A fishtail fin at the end of a robot's tail is a clear film, 0.5 mm thick, held between two of these parts. Datum: where the fin begins, on the tail's axis, x toward the tip.

- Three M3 screws at x = 5.5 mm and 17 mm apart clamp the fin to a tab 11 mm long and 52 mm high.
- The film is glued in, and its middle should stay clear to view.
- At stall the water pushes on the fin sideways with about 26 N, centred near x = 65 mm.
- When the robot stands on a bench, the surface is 80 mm below the axis.
- The tip may reach x = 180 mm at most.
- It works in chlorinated water, near people's hands, and should look dark against the film.
- Thirty a year, with no tooling.

Two flat parts with a film between make a sandwich, so each can be thin sheet, laser-cut with no tool. I use 5052 aluminium, 1.5 mm thick, which resists pool water, tumble it to take off sharp edges and paint it black. The glued face stays bare.

The fin widens from 52 mm at the root to 155 mm at the tips, which end 77 mm below the axis, nearly 3 mm above the bench. It is 111 mm long, with a hollow trailing edge and tips rounded to 1.5 mm.

The window leaves a bar 13 mm long at the root for the screws, ribs of at least 12 mm, and 20 mm at the middle of the trailing edge. The ribs are most loaded where the window begins. There the two are about 31 mm wide together, and 26 N at 52 mm gives 1,350 / 63 = 21 MPa while the glue holds. With the glue gone it is about 58 MPa, which 5052 still bears.

CAD program (CadQuery, mm):

```python
"""Fin frame."""

import cadquery as cq

THREAD = {3: (0.5, 3.4, 4), 4: (0.7, 4.5, 5.6)}
FIN_L, FIN_H, FIN_ROOT, FIN_BELLY, FIN_NOTCH = 113, 156, 52, (55, 59), 90
FRAME_T = 1.5
RIB_W = 12
ROOT_BAR = 13
EDGE_BAR = 20
TAB_L = 11
FIN_SCREWS = [(TAB_L / 2, z) for z in (-17, 0, 17)]


def fin_outline(heel, belly, corner, notch):
    """The fishtail, x along the tail and y up."""
    return (
        cq.Sketch()
        .segment(heel, (heel[0], -heel[1]))
        .arc((heel[0], -heel[1]), (belly[0], -belly[1]), (corner[0], -corner[1]))
        .arc((corner[0], -corner[1]), (notch, 0), corner)
        .arc(corner, belly, heel)
        .assemble()
    )


root, tip = FIN_ROOT / 2, FIN_H / 2
fin = fin_outline((0, root), FIN_BELLY, (FIN_L, tip), FIN_NOTCH).vertices(">X").fillet(1.5)

corner, heel = (FIN_L - EDGE_BAR - 9, tip - RIB_W - 9), root - RIB_W / 2
pane = (
    fin_outline(
        (ROOT_BAR, heel),
        (FIN_BELLY[0], FIN_BELLY[1] - RIB_W - 2),
        corner,
        FIN_NOTCH - EDGE_BAR,
    )
    .vertices()
    .fillet(2)
)

frame = cq.Workplane("XY").placeSketch(fin).extrude(FRAME_T)
window = cq.Workplane("XY").placeSketch(pane).extrude(FRAME_T)
screws = cq.Workplane("XY").pushPoints(FIN_SCREWS).circle(THREAD[3][1] / 2).extrude(FRAME_T)

result = frame.cut(window).cut(screws)
```
